The left wing of a tail-standing drone ends in this piece, which also passes landing loads from a fin into the wing. Dimensions run outward from the middle plane (x), to the back from the chord plane (y) and up from the feet (z). The wing ends at x = 430, with a section from z = 97 to 368, 22 mm thick; the craft ends at x = 500. The wing's skins are 0.47 mm thick, with 0.15 mm for glue under them, and the bay between them is open from x = 416.5 out and upward from a web that slants from z = 207 there to 205 at the wing's end. Two 9 mm carbon tubes arrive: one at y = 2, z = 275, ending at x = 444.5, which moves 1.4 mm endways in frost and scatters by 0.5; the other at y = 1, z = 235, may be fixed here and ends at x = 462. The fin, 6.5 mm thick, slots on from below at x = 437.5. It has a groove 2.4 x 13.4 mm from z = 92 up, and two M3 screws at x = 447, z = 147 and 164, seated at y = 8. Each foot, at y = ±150, pushes up with 100 N, or one alone with 60 N. Make 60 a year.

One foot pushing alone gives 60 N x 150 mm = 9 N·m of twist. If the two tubes took it by themselves, 40 mm apart, each would see 225 N. So two ribs run from under the fin and its screws forward to z = 281, past both tubes, and cross ribs tie them to the sockets.

PA12 from powder gives this ribbed hollow in one piece, with walls of 0.85 mm and ribs of 0.8 mm. Every cell has a hole through which powder is blown out.

A spigot reaches 12 mm under the wing skins and is glued there. The forward socket is 9.3 mm wide and ends 2.5 mm beyond its tube, so the tube slides in frost without pushing the tip off. The other is 9.2 mm, for glue.

A 2 x 13 mm tenon fills the fin's groove and keeps side loads off the screws, which go into heat-set inserts in a raised pad.

The part in CadQuery (millimetres):

```python
"""Left tip. It is drawn as the right one, with x outward, and mirrored at the end, so that the finished part lies at negative x."""

import cadquery as cq

RIDGE = (0, 627, 16, 92, 22)  # each wing section: x, z of the leading edge, z of the trailing edge, thickness, camber
ROOT = (80.5, 492, 117, 37, 4.5)
KINK = (254, 507, 131.5, 34, 4.5)
CRANK = (430, 368, 97, 22, 2)
TIP = (500, 178, 16, 10, 0)
ALONG = [i * (i - 1) / 30 for i in range(7)]  # the section's control points, as parts of the chord,
THICK = (0, 0.25, 0.44, 0.66, 0.54, 0.4, 0)  # of the thickness
CAMBER = (0, 0, 0.1, 4, -1.4, 0.1, 0)  # and of the camber, which is reflexed
TRAILING_LAND = 1
BELLY, BACK = -1, 1
WING_LEAN = 1.2
TIP_LEAN = 3
WING_RUN = 0.92  # the part of a section's curve that the skins and what they cover need
BOND = 0.1  # glue line
FIT = 0.2  # play round printed and cut pieces
COLD_ROOM = 2.5  # beyond a carbon tube in a blind bore: the nylon round it shrinks 1.4 at -20 C, and the lengths scatter by 0.5
SKIN = 0.47
SKIN_BOND = 0.15  # glue line under the skins; the epoxy holds glass beads of this size
UNDER_SKIN = SKIN + SKIN_BOND
SHELL, THIN = 0.9, 0.8  # printed walls, and the thinnest that is printed
REAR_EDGE = (255, 198)  # z at the root and at the crank
COVE, WEB_T = 6, 0.9  # the skins' lips behind the web, and the web
REAR_SPAR = (2, 275)
TIP_SPAR = (1, 235)
REAR_SLEEVE = (9, 8, 364)
TIP_TUBE, TIP_TUBE_X = (9, 8, 140), 322
SPAR_PLAY = 0.3
TIP_SPIGOT, TIP_WALL = 12, 0.85
TIP_RIBS = [(461, 90, 240), (479, 90, 215)]  # x, and z from and to; two more lie under the fin and under its screws
FIN_RIBS_Z, TIP_CROSS_RIB = (100, 281), 200  # z of those two, and of the cross rib at the wing's web
TIP_DOUBLER = (188, 228)  # z from and to: the walls are doubled where the spigot's rear corners join them
TIP_HOLES = [(217, 6), (255, 6), (305, 10), (330, 10)]  # z and diameter: powder ways from the root wall through every rib
TIP_VENTS, TIP_VENT_D, TIP_DRAIN = (137, 155.5, 183), 4, (492, 62)  # z of more such ways behind the wing, and x and z of one in the back
FIN_X = 437.5
FIN_T = 6.5
TENON, TENON_Z = (2, 13), (92, 150)  # on the tip, in a groove of the fin
FIN_SCREW_X = 447
FIN_SCREW_Z = (147, 164)
FIN_PAD_Y = 8
FIN_TAB_END = 454
FRAME_T = 1.2
INSERT_D, INSERT_L, INSERT_BOSS = 4, 4, 8  # M3 heat-set insert
FAR = 700  # beyond every piece
ANY = (-FAR, FAR)


def about(middle, size):
    return middle - size / 2, middle + size / 2


def block(x, y, z):
    """A box between two x, two y and two z."""
    middle = tuple(sum(v) / 2 for v in (x, y, z))
    return cq.Workplane("XY", origin=middle).box(*(b - a for a, b in (x, y, z)))


def pin(d, x, y, z):
    """A cylinder along x, which is given as from and to."""
    return cq.Workplane("YZ", origin=(x[0], y, z)).circle(d / 2).extrude(x[1] - x[0])


def mouth(d, at, way, size=0.4):
    """The lead-in of a bore that starts at a point and runs the given way."""
    return cq.Workplane(obj=cq.Solid.makeCone(d / 2 + size, d / 2, size, cq.Vector(*at), cq.Vector(*way)))


def station(x):
    rows = (RIDGE, ROOT, KINK, CRANK, TIP)
    a, b = next((a, b) for a, b in zip(rows, rows[1:]) if x <= b[0])
    return (x, *(p + (q - p) * (x - a[0]) / (b[0] - a[0]) for p, q in zip(a[1:], b[1:])))


def poles(row, side, depth=0.0, lean=1.0, end=1.0):
    """Control points of one side of a section, so far under the surface, from the leading edge to a part of its run."""
    x, nose, tail, thick, camber = row
    nose -= depth * lean
    points = [
        cq.Vector(
            x,
            camber * c + side * (thick * t + TRAILING_LAND / 2 * s - depth * (t > 0 or s > 0)),
            nose - s * (nose - tail),
        )
        for s, t, c in zip(ALONG, THICK, CAMBER)
    ]
    kept = []
    while points:
        kept.append(points[0])
        points = [a + (b - a) * end for a, b in zip(points, points[1:])]
    return kept


def closed(one, other):
    """The outline made of two curves that start at the leading edge."""
    return cq.Wire.assembleEdges(
        [
            cq.Edge.makeBezier(one),
            cq.Edge.makeLine(one[-1], other[-1]),
            cq.Edge.makeBezier(other[::-1]),
        ]
    )


def ruled(xs, depth, lean, end):
    sections = [closed(*(poles(station(x), side, depth, lean, end) for side in (BACK, BELLY))) for x in xs]
    return cq.Workplane(obj=cq.Solid.makeLoft(sections, True))


def wing_body(depth):
    return ruled((ROOT[0], KINK[0], CRANK[0]), depth, WING_LEAN if depth > UNDER_SKIN else 1, WING_RUN)


def tip_body(depth=0.0):
    return ruled((CRANK[0] + depth, TIP[0] - depth), depth, TIP_LEAN, 0.962 if depth else 1)


def rear_edge(x):
    return REAR_EDGE[0] + (REAR_EDGE[1] - REAR_EDGE[0]) * (x - ROOT[0]) / (CRANK[0] - ROOT[0])


def planform(x, ahead):
    """What lies between two x, from so far ahead of the wing's rear edge on."""
    points = [(v, rear_edge(v) + ahead) for v in x] + [(v, rear_edge(v) + FAR) for v in x[::-1]]
    return cq.Workplane("XZ").polyline(points).close().extrude(RIDGE[3], both=True)


def tenon():
    """It takes the side loads of the feet off the fin's screws"""
    return block(about(FIN_X, TENON[0]), about(0, TENON[1]), TENON_Z).faces("<Z").edges().chamfer(0.5)


def make_right_tip():
    """A ribbed shell with a spigot under the skins, sockets for the rear sleeve and its own spar, and the fin's hard point."""
    sockets = (
        (REAR_SPAR, REAR_SLEEVE[0] + SPAR_PLAY, ROOT[0] + REAR_SLEEVE[2] + COLD_ROOM),
        (TIP_SPAR, TIP_TUBE[0] + 2 * BOND, TIP_TUBE_X + TIP_TUBE[2]),
    )
    pad = ((FIN_X + FIN_T / 2 + 2 * FIT, FIN_TAB_END), (FIN_SCREW_Z[0] - 5, FIN_SCREW_Z[1] + 5))
    screws = [(FIN_SCREW_X, z) for z in FIN_SCREW_Z]

    # they carry a foot's moment forward to both tubes and the skins
    ribs = cq.Workplane("XZ").pushPoints(screws).circle(INSERT_BOSS / 2).extrude(FAR, both=True)
    for x, *run in (*((x, *FIN_RIBS_Z) for x in (FIN_X, FIN_SCREW_X)), *TIP_RIBS):
        ribs = ribs.union(block(about(x, THIN), ANY, run))
    for z, end in ((TIP_CROSS_RIB, TIP_RIBS[0][0]), (TIP_SPAR[1], TIP_RIBS[0][0]), (REAR_SPAR[1], FIN_SCREW_X)):
        ribs = ribs.union(block((CRANK[0], end), ANY, about(z, THIN)))
    for at, d, end in sockets:
        ribs = ribs.union(pin(d + 2 * THIN, (CRANK[0], end + FRAME_T), *at))
    for z in FIN_SCREW_Z:
        ribs = ribs.union(block((FIN_X, FIN_TAB_END + 2), ANY, about(z, FRAME_T)))

    doubler = block((CRANK[0], FIN_X), ANY, TIP_DOUBLER).cut(tip_body(2 * TIP_WALL))
    room = tip_body(TIP_WALL).cut(ribs).cut(doubler)
    spigot = (
        wing_body(UNDER_SKIN)
        .intersect(planform((CRANK[0] - TIP_SPIGOT, TIP[0]), COVE + WEB_T + FIT))
        .cut(wing_body(UNDER_SKIN + SHELL))
    )

    tip = (
        tip_body()
        .union(block(pad[0], (0, FIN_PAD_Y), pad[1]))
        .union(tenon())
        .cut(room)
        .union(spigot)
    )
    for at, d, end in sockets:
        tip = tip.cut(pin(d, (CRANK[0] - 1, end), *at))
        tip = tip.cut(mouth(d, (CRANK[0], *at), (1, 0, 0)))
    for z, d in TIP_HOLES:
        end = TIP_RIBS[0][0] + 1 if z < REAR_SPAR[1] else CRANK[0] + 2
        tip = tip.cut(pin(d, (CRANK[0] - 1, end), TIP_SPAR[0], z))
    for z in TIP_VENTS:  # each cell is rodded and blown through
        end = TIP[0] + 1 if z < TIP[1] else TIP_RIBS[-1][0] + 1
        tip = tip.cut(pin(TIP_VENT_D, (CRANK[0] - 1, end), 0, z))
    drain = cq.Workplane("XZ").moveTo(*TIP_DRAIN).circle(TIP_VENT_D / 2).extrude(-TIP[3])
    inserts = (
        cq.Workplane("XZ", origin=(0, FIN_PAD_Y, 0))
        .pushPoints(screws)
        .circle(INSERT_D / 2)
        .extrude(INSERT_L + 2.5)
    )
    return tip.cut(drain).cut(inserts)


result = make_right_tip().mirror("YZ")
```
